Design the conductor that puts two 18650 cells in series in a drone's battery: 5.7 A steady, 17 A at most. Datum is the point midway between the cell axes, in the plane of the cell ends. The lower cell's flat minus face is centred 9.4 mm below it and the upper cell's plus pole, 6.6 mm across, 9.4 above. The upper can's rim lies 1.2 mm behind its pole and is live minus, so it must not be touched. A protection board needs a tap for the voltage between the cells: its outer face is 8.1 mm to one side, its end 0.5 mm inside the plane, and its pad is level with the datum. 200 a year.

It has to be welded to both cells, and nickel-plated steel takes a resistance spot weld where copper would lead the heat away. The strip is DC01, 0.2 mm thick, laser cut and bent once.

The main band is 7 mm wide and 24.8 long, so it reaches 3 mm past the centre of each pole, with room for two welds on each. Between the poles it has 0.14 µΩ·m × 18.8 mm / 1.4 mm² = 1.9 mΩ. At 17 A that makes 0.5 W for short bursts, and 0.06 W at the steady current.

The tap carries little current, so a side arm of 2.6 mm is enough. It folds round the end of the board with an inner radius of 0.4 mm and lies 3.8 mm along the pad for soldering. The band stays flat in the plane of the poles, and so clears the recessed rim.

The part in CadQuery (millimetres):

```python
"""Link strip. The brief's datum is at (0, 20.8, 0.2); +x points to the protection board's side, +y to the upper cell, +z from the cell ends into the pack."""

import math

import cadquery as cq

CELL_D = 18.4
CELL_Z0 = 11.4
LINER_T = 0.2
CELL_PITCH = CELL_D + 2 * LINER_T
CELL_Z1 = CELL_Z0 + CELL_PITCH
WAIST_Z = CELL_Z0 + CELL_PITCH / 2
STRIP_T = 0.2
STRIP_W = 7
STRIP_BEND_R = 0.4
GUARD_Y = 7.1
GUARD_T = 1
LAP_L = 4.5
LAP_W = 2.6
LAP_Y = GUARD_Y + GUARD_T - STRIP_BEND_R  # where a lap's bend begins
LINK_LAP = WAIST_Z
LINK_FLAT = [(-STRIP_W / 2, CELL_Z0 - 3), (STRIP_W / 2, CELL_Z0 - 3), (STRIP_W / 2, LINK_LAP - LAP_W / 2), (LAP_Y, LINK_LAP - LAP_W / 2), (LAP_Y, LINK_LAP + LAP_W / 2),
             (STRIP_W / 2, LINK_LAP + LAP_W / 2), (STRIP_W / 2, CELL_Z1 + 3), (-STRIP_W / 2, CELL_Z1 + 3)]


def bent_end(plane, length, width):
    """An end that runs on along the plane's x from its origin, on the inner face, and is bent square toward the plane's y."""
    outer = STRIP_BEND_R + STRIP_T
    tip = length - STRIP_T
    c = math.sqrt(0.5)
    return (
        cq.Workplane(plane)
        .moveTo(0, -STRIP_T)
        .threePointArc((outer * c, STRIP_BEND_R - outer * c), (outer, STRIP_BEND_R))
        .lineTo(outer, tip)
        .lineTo(STRIP_BEND_R, tip)
        .lineTo(STRIP_BEND_R, STRIP_BEND_R)
        .threePointArc((STRIP_BEND_R * c, STRIP_BEND_R * (1 - c)), (0, 0))
        .close()
        .extrude(width / 2, both=True)
    )


lap_plane = cq.Plane(origin=(LAP_Y, LINK_LAP, STRIP_T), xDir=(1, 0, 0), normal=(0, -1, 0))

result = (
    cq.Workplane("XY")
    .polyline(LINK_FLAT)
    .close()
    .extrude(STRIP_T)
    .union(bent_end(lap_plane, LAP_L, LAP_W))
)
```
